The main beam of a drone's centre wing carries the lift of both outer wings across the pod, with a bending moment of 2,250 N m at the pod's ribs at 3.8 g; 60 are needed a year. Measured from the centre line, ribs are fixed to it at ±296 and ±925 mm by 4 mm pins that come in from behind, 50° above the chord, and the wing's field joints lie at ±1,050, where round joiners of 50.7 mm slide in as far as ±780 and are each locked from below by an M5 screw at ±1,000. At those joints the wing is only 66 mm deep between its skins, and crews part them by hand.

Round joiners and a shallow wing point to a tube, and stock tube needs only sawing, boring and drilling. At 56 mm across it leaves 4 to 5 mm of rib above and below it at the joints.

With a 2.8 mm wall the section modulus is 5,930 mm³, so the pod's ribs see 2,250 / 5.93 = 380 MPa, and about 390 on the section that the pin's hole leaves. 7075-T6 yields at 503; 6061, at 276, would not do. At 1.5 times the load it is at its breaking strength, so a spar must be tested to that. The pin's hole lies where the tube sees 290 MPa, and at its edge that rises about threefold, to 870, so the metal yields there locally at 3.8 g. One such load doesn't break the tube, but many can start a crack, so a spar must also be tested under repeated flight loads.

Both ends are honed to 50.8 mm as far as ±775, which gives the joiner 0.1 mm of play and still leaves a 2.6 mm wall. A lead-in cone, 3 mm long, helps the crew to start it. The lock holes are 6.6 mm for an M5, so the screw finds its thread despite small errors. The tube is 0.5 mm short of each joint.

The part in CadQuery (millimetres):

```python
"""Centre spar. z runs along the wing to the left from the centre line, x aft and y up."""

import math
import cadquery as cq

SIDES = (1, -1)  # left, right
SLIDE_PLAY = 0.1
CONE_IN = (0.3, 3)
CLEAR = {3: 3.4, 4: 4.5, 5: 5.5, 6: 6.6, 8: 9}  # ISO 273, medium


def sin(angle):
    return math.sin(math.radians(angle))


def cos(angle):
    return math.cos(math.radians(angle))


JOINT_X = 1050
SEAM = 0.5
SPAR_D, SPAR_WALL = 56, 2.8  # centre spar
JOINER_D = 50.7
JOINER_X = (780, 1517)
LOCK_X = 1000
RIB_PIN_ANGLE = 50  # root and boom ribs are pinned to the spar
ROOT_BOLT_X = 296
BOOM_X = 925
CLOCK_PIN = (4, 8)


def tube(d, wall, first, last):
    """A tube along z."""
    return cq.Workplane("XY", origin=(0, 0, first)).circle(d / 2).circle(d / 2 - wall).extrude(last - first)


def joiner_seat(side):
    """The ground bore for a wing joiner, which starts with its lead-in cone."""
    deep, long = CONE_IN
    r = (JOINER_D + SLIDE_PLAY) / 2
    mouth, end = side * (JOINT_X - SEAM), side * (JOINER_X[0] - 5)
    return (
        cq.Workplane("XZ")
        .polyline([(r + deep, mouth), (r, mouth - side * long), (r, end), (0, end), (0, mouth)])
        .close()
        .revolve(360, (0, 0), (0, 1))
    )


spar = tube(SPAR_D, SPAR_WALL, SEAM - JOINT_X, JOINT_X - SEAM)
for side in SIDES:
    spar = spar.cut(joiner_seat(side))

# Lock holes. They are a size larger than the screw, which has a washer.
lock_holes = (
    cq.Workplane("XZ", origin=(0, -SPAR_D / 2, 0))
    .pushPoints([(0, side * LOCK_X) for side in SIDES])
    .circle(CLEAR[6] / 2)
    .extrude(-8)
)

# Pin holes, where the root and boom ribs stand.
way = (cos(RIB_PIN_ANGLE), sin(RIB_PIN_ANGLE), 0)
pin_plane = cq.Plane(
    origin=(SPAR_D / 2 * way[0], SPAR_D / 2 * way[1], 0), xDir=(0, 0, 1), normal=way
)
pin_holes = (
    cq.Workplane(pin_plane)
    .pushPoints([(side * x, 0) for side in SIDES for x in (ROOT_BOLT_X, BOOM_X)])
    .circle((CLOCK_PIN[0] + 0.1) / 2)
    .extrude(-10)
)

result = spar.cut(lock_holes).cut(pin_holes)
```
